At the rear of each track of a pool robot, a free-running wheel must turn the belt round and keep it from walking off sideways; 60,000 are needed a year. The belt is 43 mm wide; its pitch line runs at 41.5 mm radius with teeth every 9 mm, its inner face lies 2 mm inside that line, the teeth are 4 mm high and 3.8 mm wide at the root, and a central V rib is 3.7 mm high, 7 mm wide at its root and 4 mm at its tip. The wheel runs on two pressed-in, keyed bushes of 14 mm outside diameter, 9 mm long with 1.2 mm flanges and, on each, two opposite keys 1.9 mm wide and 0.8 mm high, between a boss face 12 mm inboard and a washer 11 mm outboard of the belt's middle, under 72 N of belt pull at 39 rpm in sandy pool water.

A pitch radius of 41.5 mm at 9 mm pitch gives 29 teeth. I mould the wheel in acetal, which keeps its size in water and takes the belt's rubbing.

The rim is 36 mm wide, with a groove 4.4 mm deep for each 4 mm tooth, so the belt rests on the rim and not on its tooth tips. A V groove round the middle gives the guide rib 0.4 mm of play on each side. It is an undercut for a mould that opens along the axle, so two side jaws form it.

Between boss and washer there are 23 mm. A 20 mm hub plus two 1.2 mm flanges leaves 0.6 mm of end play. The hub stands on a 3 mm web with five windows, which save acetal and let sand wash out, and five thin ribs support it on the outer side. Keyways at both ends of the bore stop the bushes from turning.

The part in CadQuery (millimetres):

```python
"""Idler. Z runs outward along the axle; the belt's middle is at z = 22, the boss face at 10 and the washer at 33."""

import math
import cadquery as cq

DRAFT = 1.0
TRACK_PITCH = 9
IDLER_TEETH = 29
TRACK_X = 184
BELT_IN = 2
TOOTH_HIGH = 4
GUIDE_ROOT, GUIDE_TIP, GUIDE_PLAY = 3.5, 2, 0.4  # half widths of the V rib that keeps the track on its wheels
IDLER_R = IDLER_TEETH * TRACK_PITCH / math.tau
FRAME_X = 162
BUSH_D = 14
HUB = (11.5, 31.5)
WHEEL_RIM, WEB = (3, 39), (18, 21)


def slope(angle):
    return math.tan(math.radians(angle))


def polar(r, angle):
    return r * math.cos(math.radians(angle)), r * math.sin(math.radians(angle))


def turned(*points):
    """A solid of revolution about Z through (r, z)."""
    return cq.Workplane("XZ").polyline(points).close().revolve(360, (0, 0, 0), (0, 1, 0))


def tooth_section(z, thin=0):
    """The outline at z of the groove on X for a tooth of the track, open past the rim."""
    r = rim_r - thin
    floor, mouth, foot = r - TOOTH_HIGH - 0.4, math.degrees((2.4 + thin) / r), math.degrees((1.6 + thin) / r)
    (x0, y0), (x1, y1) = polar(floor, foot), polar(r, mouth)
    x2, y2 = x0 + 1.5 * (x1 - x0), y0 + 1.5 * (y1 - y0)
    return cq.Wire.makePolygon([cq.Vector(x, y, z) for x, y in ((x0, -y0), (x2, -y2), (x2, y2), (x0, y0))], close=True)


def guide_groove():
    """The V groove round the rim, for the rib of the track."""
    r = IDLER_R - BELT_IN
    half = [(r - TOOTH_HIGH - 0.6, GUIDE_TIP + GUIDE_PLAY - 0.35), (r + 0.5, GUIDE_ROOT + GUIDE_PLAY + 0.2)]
    return turned(*((x, mid - z) for x, z in half), *((x, mid + z) for x, z in half[::-1]))


window_r = (17, 27)

mid = TRACK_X - FRAME_X
rim_r = IDLER_R - BELT_IN - 0.02
thin, bore = (mid - WHEEL_RIM[0]) * slope(0.55), 2 * (IDLER_R - BELT_IN - TOOTH_HIGH - 2.4)
hub_r, bush_r = BUSH_D / 2 + 3, BUSH_D / 2

# rim, web and bored hub
body = turned(
    (bush_r + 0.4, HUB[0]),
    (hub_r - (WEB[0] - HUB[0]) * slope(0.6), HUB[0]),
    (hub_r, WEB[0]),
    (bore / 2 - (WEB[0] - WHEEL_RIM[0]) * slope(0.6), WEB[0]),
    (bore / 2, WHEEL_RIM[0]),
    (rim_r - thin, WHEEL_RIM[0]),
    (rim_r, mid),
    (rim_r - thin, WHEEL_RIM[1]),
    (bore / 2, WHEEL_RIM[1]),
    (bore / 2 - (WHEEL_RIM[1] - WEB[1]) * slope(0.6), WEB[1]),
    (hub_r, WEB[1]),
    (hub_r - (HUB[1] - WEB[1]) * slope(0.6), HUB[1]),
    (bush_r + 0.4, HUB[1]),
    (bush_r, HUB[1] - 0.4),
    (bush_r - 0.09, sum(HUB) / 2),
    (bush_r, HUB[0] + 0.4),
)
body = body.cut(guide_groove())

# a groove for each tooth of the track, the first on X
groove = cq.Solid.makeLoft([tooth_section(WHEEL_RIM[0], thin), tooth_section(mid), tooth_section(WHEEL_RIM[1], thin)], True)
body = body.cut(cq.Compound.makeCompound([
    groove.rotate(cq.Vector(0, 0, 0), cq.Vector(0, 0, 1), k * 360 / IDLER_TEETH) for k in range(IDLER_TEETH)
]))

# ribs from the hub to the rim
rib_in, rib_out = bush_r + 2, bore / 2 + 0.6
ribs = (
    cq.Workplane("XY", origin=(0, 0, WEB[1]))
    .polarArray((rib_in + rib_out) / 2, 36, 360, 5)
    .rect(rib_out - rib_in, 2)
    .extrude(HUB[1] - 2 - WEB[1], taper=DRAFT)
)
body = body.union(ribs)

# windows in the web
window = (
    cq.Workplane("XY", origin=(0, 0, WEB[0]))
    .polyline([
        polar(window_r[0], -17), (window_r[0], 0), polar(window_r[0], 17),
        polar(window_r[1], 19), (window_r[1], 0), polar(window_r[1], -19),
    ])
    .close()
    .extrude(WEB[1] - WEB[0])
)
window = window.edges("|Z").filter(lambda e: abs(e.Center().y) > 4).fillet(2)
window = window.edges("|Z").edges(">X").fillet(20)
for k in range(5):
    body = body.cut(window.rotate((0, 0, 0), (0, 0, 1), k * 72))

# keyways of the bushes
for end in HUB:
    keyway = (
        cq.Workplane("XY", origin=(0, 0, end))
        .rect(BUSH_D + 2.2, 2.2)
        .extrude(sum(HUB) / 2 - end, taper=0.55)
    )
    body = body.cut(keyway)

result = body
```
